- Leads wires from the top of a telescopic boom down into an energy chain inside it, and keeps water out.
- Datum: rear end of a slot in the boom's top wall; z = 0 on the outer face. The wall is 4 mm thick.
- Slot: 58 mm long, 14 mm wide, corner radius 4 mm.
- The chain's fixed end is at x = 0, its centre at z = -14.5, and it runs rearwards. Its bracket under the wall has an M3 thread at x = -6, on the slot's centre line, below a 3.4 mm hole in the wall.
- The wall has an M3 thread at x = 64, 7 mm to one side.
- The wires, a bundle just over 5 mm thick, arrive from ahead on the outer face. They should not bend tighter than 20 mm.
- A moving tube slides below, its top at z = -10. Its tail is notched as far as x = 58, down to z = -23; the notch is 15 mm wide, centred on the slot.
- Above, 12 mm is free. 20 a year.

The wires must drop through the wall and turn into the chain without meeting a metal edge. That calls for a lined, curved way, which is awkward to mill and not worth a mould at 20 a year. I print it in PA12.

A plug fills the slot with 0.3 mm of play all round. A trough 7.6 mm wide slopes down through it, with a 26 mm radius where it levels out and one of 20 mm at its top edge. It ends in a 5.4 mm bore in line with the chain. The bore is about 11 mm long, and sealant fills it round the wires.

A flange of 80 × 20.5 × 4 mm covers the slot's edges from above, also where the trough crosses the front one. It is bedded in sealant, which closes the gap round the plug. The rear screw passes through flange and wall into the chain's bracket, so it clamps all three. A second screw holds the front.

The plug reaches 20.5 mm down, inside the notch. Its underside rises towards the front, so it is above the moving tube's top before the notch ends.

The slope is drawn to the flange's top at x = 62, before its edge is rounded. That leaves 1.7 mm of plastic over the wall's metal edge at the slot's front end. Drawn to x = 66, the trough would cut right through the flange there. The metal edge would stand bare, 0.2 mm above the trough's floor, where it could chafe the wires and let water past.

The wires lie inside the lower bend, so its floor needs 26 mm to leave them their 20 mm; a floor of 20 mm would leave about 15 mm. At the top they lie over the edge, so 20 mm is enough there.

The model, in build123d:

```python
"""Chain anchor. The origin is on the boom's axis: the brief's datum is at x = 558, z = 40, and the slot's centre line at y = 22.5."""

import math
from build123d import *

BOOM_SIDE = 80
BOOM_WALL = 4
CHAIN_Y = 22.5
CHAIN_ENDS = [(564, 25.5), (519, -30.5)]
CHAIN_BORE = 5.4
CLEAR = {3: 3.4, 4: 4.5, 5: 5.5, 6: 6.6, 8: 9, 10: 11}  # ISO 273 medium
CUT = Mode.SUBTRACT


def spot(axis, p, level):
    return Vector({"x": (level, p[0], p[1]), "y": (p[0], level, p[1]), "z": (p[0], p[1], level)}[axis])


def both(v, at=0):
    return at - v, at + v


def rect(us, vs, r=0):
    return [(us[0], vs[0], r), (us[1], vs[0], r), (us[1], vs[1], r), (us[0], vs[1], r)]


def outline(points, axis, level, closed=True):
    """Lines through the points; a third number rounds that corner."""
    at, corners = [spot(axis, p, level) for p in points], []
    for k, p in enumerate(points):
        if len(p) < 3 or not p[2]:
            corners.append([at[k]])
            continue
        u, v = (at[k - 1] - at[k]).normalized(), (at[(k + 1) % len(at)] - at[k]).normalized()
        half = math.acos(u.dot(v)) / 2
        leg = p[2] / math.tan(half)
        corners.append([at[k] + u * leg, at[k] + (u + v).normalized() * (p[2] / math.sin(half) - p[2]), at[k] + v * leg])
    edges = []
    for here, after in zip(corners, corners[1:] + corners[:closed]):
        if len(here) == 3:
            edges.append(Edge.make_three_point_arc(*here))
        if (after[0] - here[-1]).length > 1e-6:
            edges.append(Edge.make_line(here[-1], after[0]))
    return Wire(edges)


def prism(points, axis, a, b, mode=Mode.ADD):
    extrude(Face(outline(points, axis, min(a, b))), abs(b - a), dir=spot(axis, (0, 0), 1), mode=mode)


def rod(d, axis, points, a, b, mode=Mode.ADD):
    way = spot(axis, (0, 0), 1)
    extrude([Face(Wire.make_circle(d / 2, Plane(spot(axis, p, min(a, b)), z_dir=way))) for p in points], abs(b - a), dir=way, mode=mode)


def holes(d, axis, points, a, b):
    rod(d, axis, points, a, b, CUT)


CABLE_SLOT = ((558, 616), both(7, CHAIN_Y), 4)
CHAIN_HOLE = [(552, CHAIN_Y)]
ANCHOR_HOLE = [(622, CHAIN_Y - 7)]
OUT, IN = BOOM_SIDE / 2, BOOM_SIDE / 2 - BOOM_WALL

((a, b), (near, far), r), (x, z) = CABLE_SLOT, CHAIN_ENDS[0]
with BuildPart() as p:
    prism(rect((a + 0.3, b - 0.3), (near + 0.3, far - 0.3), r), "z", z - 6, OUT)
    prism([(x + 18, z - 6), (b, z - 6), (b, IN - 3)], "y", near, far, CUT)
    prism(rect((a - 11, b + 11), (near - 4.5, far + 2), 4), "z", OUT, OUT + 4)
    # The wires lie inside the trough's lower bend and over its upper one; the slope stays above the wall's edge at b
    prism([(x + 5, z - 3.5), (x + 18, z - 3.5, 26), (b + 4, OUT + 4, 20), (b + 10, OUT + 4), (b + 10, OUT + 5), (x + 5, OUT + 5)], "y", *both(3.8, CHAIN_Y), CUT)
    holes(CHAIN_BORE, "x", [(CHAIN_Y, z)], a, x + 5)
    holes(CLEAR[3], "z", CHAIN_HOLE + ANCHOR_HOLE, OUT, OUT + 4)

result = p.part
```
